Outer half of a toy cat's rigid front leg, with a wheel drive inside. Origin at the leg's pivot; x back, y up, z outward from the seam, mm.
- Inner half: recesses 4.55 across with floors at z -2.6, at (-1.5, -22.5), (-25, -43.6), (-3.3, -55.6); screws come from inside.
- Hub screw at the pivot: head to z 5.2.
- Wheel axis (-20, -52.7). Drive gear: 15.6 across, z 3.3 to 6.3; its 7 mm sleeve runs in this part. Wheel: back at z 9.3, radius 15.4, with a middle recess of radius 5.5 to z 12.3.
- Gear pin: 1.5 mm at (-10.15, -50.96), to z 7.8; its gear ends at z 5.7.
- Motor: 12 x 10 x 15, axis in the seam, face at (-11.2, -41.4), body up and back at 45°; 4 mm noses.
- Knee plug: 7 mm, at the first recess.
- Load: the whole toy on one wheel, 3.7 N at z 18; drops.
- 100,000 a year.

The wheel load comes in outboard of the leg, so its bearing should reach as far out as the wheel allows. A boss 10 mm across enters the recess in the wheel and ends at z 12. Its 7.15 mm bore carries the gear sleeve over 5.5 mm.

A well of 17.2 mm radius with its floor at z 8.8 lets the wheel sink in with 0.5 mm to spare.

The part is ABS for the drops, moulded with 1.8 mm walls and parted on the seam. Half walls with round notches hold the motor by its noses, and two pads bear on its flat. The other half closes them, so the motor needs no screws. A second boss guides the gear pin in a 1.6 mm hole.

Three posts take the screws from the inner side, so the outside shows none. The thigh is 6 mm deep inside at its crown, which clears the hub screw. A recess 0.9 mm deep takes the knee plug.

CAD program (build123d, mm):

```python
"""Left front leg cover."""

import math
from functools import cache
from itertools import pairwise
from build123d import *

SPINE_Z = 71  # shoulder, waist and hip axes, and the seam of the torso
WHEEL_R = 18.3
FRONT_AXLE = (-20, WHEEL_R - SPINE_Z)  # back and up from the pivot of the leg
REAR_AXLE = (13.3, WHEEL_R - SPINE_Z)
WALL = 1.8
THIN = 1.2  # gearbox, ribs and sleeves
SKIN_DRAFT = 1.5
CORE_DRAFT = 0.6
FAR = 40  # past any skin
PILOT_D = 1.8
BOSS_D = 4.4
REGISTER = 0.8
FRONT_KNEE, REAR_KNEE, KNEE_R, KNEE_OUT = (-1.5, -22.5), (20, -14.6), 8.3, 12
FRONT_THIGH = ((0, 0.7, 12.3), (-1, -19, 7), (0.8, -7, 11.3))
FRONT_SHIN = ((-0.4, -24.5, 6.7), (-20.7, -23.8, -9), (-19, -49.5, 15.3), (-13.5, -44, 20.7))
REAR_THIGH = ((1, 0.8, 13), (4, -5.5, 13.3), (17.5, -13.7, 7.5), (6, -2, 12.4))
REAR_SHIN = ((19.7, -16.5, 7.4), (-14.3, -22, -24), (13.3, -51.3, 15), (22, -46, 16.3))
THIGH_IN, SHIN_OUT, SHIN_EDGE = -5.5, 10.3, 3
WHEEL_WELL_R, WHEEL_WELL_Z = 17.2, 8.8
FRONT_SCREWS = (FRONT_KNEE, (-25, -43.6), (-3.3, -55.6))
REAR_SCREWS = (REAR_KNEE, (14.5, -60.6), (27, -42))
KNEE_RING, PLUG_D, PLUG_SUNK = (5.5, 6.6), 7, 0.9
AXLE_BOSS_Z = 12
REAR_PIN_D = 3
MODULE = 0.5
PINION_TEETH = 10
WORM_WHEEL_TEETH = 20
AXLE_TEETH = 30
WORM_PITCH_R = 2.5
WORM_CENTRES = WORM_PITCH_R + MODULE * WORM_WHEEL_TEETH / 2
WORM_WHEEL_FACE = 3
WORM_PINION_FACE = 4.2
PIN_D, PIN_LENGTH, PIN_BOSS_D, END_PLAY = 1.5, 14, 3.3, 0.15
PIN_GUIDE_D = PIN_D + 0.1
MOTOR_NOSE_D = 4
MOTOR_SETBACK = 6
WHEEL_MOTOR = (12, 10, 15)
DRIVE_ANGLE, MOTOR_ANGLE = 10, 45
DRIVE_CENTRES = MODULE * (AXLE_TEETH + PINION_TEETH) / 2
DRIVE_PIN = (FRONT_AXLE[0] + DRIVE_CENTRES * math.cos(math.radians(DRIVE_ANGLE)), FRONT_AXLE[1] + DRIVE_CENTRES * math.sin(math.radians(DRIVE_ANGLE)))
DRIVE_PIN_Z = -6.2
AXLE_GEAR_Z, AXLE_SLEEVE_D = (3.3, 6.3), 7


def lean(height, angle=CORE_DRAFT):
    return abs(height) * math.tan(math.radians(angle))


def rod(at, d, z0, z1):
    return Solid.make_cylinder(d / 2, abs(z1 - z0), Plane((*at, min(z0, z1))))


def post(at, d, root, tip, angle=CORE_DRAFT):
    """A boss or core pin along z: d across at its tip, and drafted toward its root."""
    return Solid.make_cone(d / 2 + lean(tip - root, angle), d / 2, abs(tip - root), Plane((*at, root), z_dir=(0, 0, tip - root)))


def pilot(at, mouth, floor):
    """The cored hole for a tapping screw."""
    return post(at, PILOT_D - 2 * lean(floor - mouth), mouth, floor)


def drafted(face, root, tip, angle=CORE_DRAFT):
    """The face at the root, narrowing toward the tip."""
    body = Solid.extrude_taper(face, (0, 0, abs(tip - root)), angle)
    return Pos(0, 0, root) * (body if tip > root else body.mirror(Plane.XY))


def rib(x0, x1, y0, y1, root, tip):
    """A rib or core blade along z with these sizes at its tip."""
    grow = 2 * lean(tip - root)
    return drafted(Pos((x0 + x1) / 2, (y0 + y1) / 2) * Face.make_rect(abs(x1 - x0) + grow, abs(y1 - y0) + grow), root, tip)


def polygon(points):
    return Face(Wire.make_polygon(points))


def lead_in(at, d, mouth, way, size=0.3):
    """The cone that eases a pin into a hole of this diameter, which runs from its mouth this way along z."""
    return Solid.make_cone(d / 2 + size, d / 2 - 0.1, size + 0.1, Plane((*at, mouth), z_dir=(0, 0, way)))


def turned(points):
    """A body about z through points (radius, z)."""
    return Solid.revolve(polygon([(r, 0, z) for r, z in points]), 360, Axis.Z)


def along_x(y, d, x0, x1, z=0):
    return Solid.make_cylinder(d / 2, abs(x1 - x0), Plane((min(x0, x1), y, z), z_dir=(1, 0, 0)))


def belt(circles, inset=0.0):
    """The face inside a line that runs anticlockwise round circles (x, y, radius), from one tangent to the next."""
    wheels = [(Vector(x, y), r - inset) for x, y, r in circles]
    normals = [(b - a).normalized().rotate(Axis.Z, -math.degrees(math.acos((ra - rb) / (b - a).length))) for (a, ra), (b, rb) in pairwise(wheels + wheels[:1])]
    edges = []
    for k, ((centre, r), (after, r_after)) in enumerate(pairwise(wheels + wheels[:1])):
        edges.append(Edge.make_tangent_arc(centre + normals[k - 1] * r, normals[k - 1].rotate(Axis.Z, 90), centre + normals[k] * r))
        edges.append(Edge.make_line(centre + normals[k] * r, after + normals[k] * r_after))
    return Face(Wire(edges))


def bosses(places, side, depths, top=0.0):
    """The bosses that stand in the recesses of the other half: their ends past the seam, their stems, and their pilot holes."""
    end = top - side * REGISTER
    return ([rod(at, BOSS_D, end, side * 0.5) for at in places], [post(at, BOSS_D, side * FAR, 0) for at in places],
            [pilot(at, end - side / 2, side * depth) for at, depth in zip(places, depths)])


def hollowed(outside, inside):
    with BuildPart() as shell:
        add(outside)
        add(inside, mode=Mode.SUBTRACT)
    return shell.part


def pad(circles, height, edge, inset=0.0):
    """A drafted pad on z = 0 with a rounded edge; a negative height hangs it below."""
    body = drafted(belt(circles, inset), 0, abs(height) - inset, SKIN_DRAFT)
    if edge > inset:
        body = body.fillet(edge - inset, body.faces().sort_by(Axis.Z)[-1].edges())
    return body if height > 0 else body.mirror(Plane.XY)


def cushion(face, crown, height, full, count=12):
    """A pad on the face that rolls over from its edge to the crown; fullness 2 is round, 4 nearly square."""
    sections = []
    for k in range(count + 1):
        c, s = math.cos(math.radians(87 * k / count)), math.sin(math.radians(87 * k / count))
        swell = (c ** full + s ** full) ** (-1 / full)
        size = c * swell * (1 - lean(s * swell, SKIN_DRAFT))
        sections.append(Pos(*crown, height * s * swell) * (Pos(-crown[0], -crown[1]) * face.outer_wire()).scale(size, about=(0, 0, 0)))
    return Solid.make_loft(sections)


def motor_place(wheel, z, heading, hand):
    """A motor whose shaft points along the heading, with the worm wheel on its left (hand 1) or right (-1); its x points to that wheel."""
    shaft = Vector(1, 0).rotate(Axis.Z, heading)
    to_wheel = shaft.rotate(Axis.Z, 90 * hand)
    return Plane(Vector(*wheel, z) - to_wheel * WORM_CENTRES - shaft * MOTOR_SETBACK, x_dir=to_wheel, z_dir=shaft)


SHIN_MOTOR = motor_place(DRIVE_PIN, 0, MOTOR_ANGLE + 180, 1)
LEGS = {  # thigh: outline, crown, height, fullness; shin: outline, inner face; knee: place, inner face; axle; screws and where their bosses meet
    "front": ((FRONT_THIGH, (0, -4), 7.8, 3.6), (FRONT_SHIN, -8.4), (FRONT_KNEE, -9), FRONT_AXLE, (FRONT_SCREWS, -1.8)),
    "rear": ((REAR_THIGH, (6.5, -4.5), 10, 2.6), (REAR_SHIN, -6.4), (REAR_KNEE, -7), REAR_AXLE, (REAR_SCREWS, -0.6)),
}


def leg_body(leg, side, inset):
    """Thigh, knee and shin on one side of the seam."""
    (thigh, crown, height, full), (shin, shin_in), (knee, knee_in), axle, _ = LEGS[leg]
    r = KNEE_R - inset
    with BuildPart() as body:
        if side > 0:
            top = KNEE_OUT - 1.3 * inset
            add(cushion(belt(thigh, inset), crown, height - inset, full))
            add(pad(shin, SHIN_OUT, SHIN_EDGE, inset))
            add(post(axle, 2 * (WHEEL_WELL_R + inset), FAR, WHEEL_WELL_Z - inset), mode=Mode.SUBTRACT)
            add(Pos(knee) * turned([(0, 0), (r, 0), (r - 0.25, top - 1.6), (r - 0.9, top), (0, top)]))
        else:
            add(pad(thigh, THIGH_IN, 1, inset))
            add(pad(shin, shin_in, SHIN_EDGE - 0.5, inset))
            add(Pos(knee) * turned([(0, 0), (r, 0), (r - 0.25, knee_in + inset + 0.4), (r - 0.6, knee_in + inset), (0, knee_in + inset)]))
    return body.part


def motor_cradle(side):
    """Walls that hold the wheel motor by its nose and tail, and pads on its flat."""
    _, flats, length = WHEEL_MOTOR
    place = Pos(SHIN_MOTOR.origin) * Rot(0, 0, MOTOR_ANGLE)
    walls = [rib(x, x + THIN, -half, half, side * 12, 0).cut(along_x(0, MOTOR_NOSE_D + 0.1, x - 1, x + 3)) for x, half in ((-THIN - 0.15, 3.6), (length + 0.15, 2.3))]
    return [place * wall for wall in (*walls, *(rib(x, x + THIN, -3, 3, side * 12, side * (flats / 2 + 0.05)) for x in (3, length - 4)))]


@cache
def leg_cover_forms(leg):
    """The outer half of a leg."""
    _, _, (knee, _), axle, (screws, top) = LEGS[leg]
    ends, stems, pilots = bosses(screws, 1, (KNEE_OUT - 2.6, *[WHEEL_WELL_Z - WALL] * 2), top)
    pin_boss = WORM_WHEEL_FACE / 2 + WORM_PINION_FACE + END_PLAY
    with BuildPart() as outside:
        add(leg_body(leg, 1, 0))
        add(ends)
        add(post(axle, 10 if leg == "front" else 6.6, WHEEL_WELL_Z - 1, AXLE_BOSS_Z))
        add(Pos(knee) * turned([(KNEE_RING[0], KNEE_OUT), (KNEE_RING[0] + 0.2, KNEE_OUT - 0.5), (KNEE_RING[1] - 0.2, KNEE_OUT - 0.5), (KNEE_RING[1], KNEE_OUT)]), mode=Mode.SUBTRACT)
        add(rod(knee, PLUG_D + 0.1, KNEE_OUT - PLUG_SUNK, KNEE_OUT), mode=Mode.SUBTRACT)
    with BuildPart() as inside:
        add(leg_body(leg, 1, WALL))
        add(stems, mode=Mode.SUBTRACT)
        if leg == "front":
            add(motor_cradle(1), mode=Mode.SUBTRACT)
            add(post(axle, 10, FAR, AXLE_GEAR_Z[1] + END_PLAY), mode=Mode.SUBTRACT)
            add(post(DRIVE_PIN, PIN_BOSS_D, FAR, pin_boss), mode=Mode.SUBTRACT)
            add(post(axle, AXLE_SLEEVE_D + 0.15, AXLE_GEAR_Z[1], AXLE_BOSS_Z + 0.5))
            add([rod(DRIVE_PIN, PIN_GUIDE_D, 1, DRIVE_PIN_Z + PIN_LENGTH + 0.05), lead_in(DRIVE_PIN, PIN_GUIDE_D, pin_boss, 1)])
        else:
            add(post(axle, 6.6, FAR, 2), mode=Mode.SUBTRACT)
            add(rod(axle, REAR_PIN_D - 0.04, 1, AXLE_BOSS_Z + 0.5))
        add(pilots)
    return outside.part, inside.part


@cache
def make_left_front_leg_cover():
    return hollowed(*leg_cover_forms("front"))


result = make_left_front_leg_cover()
```
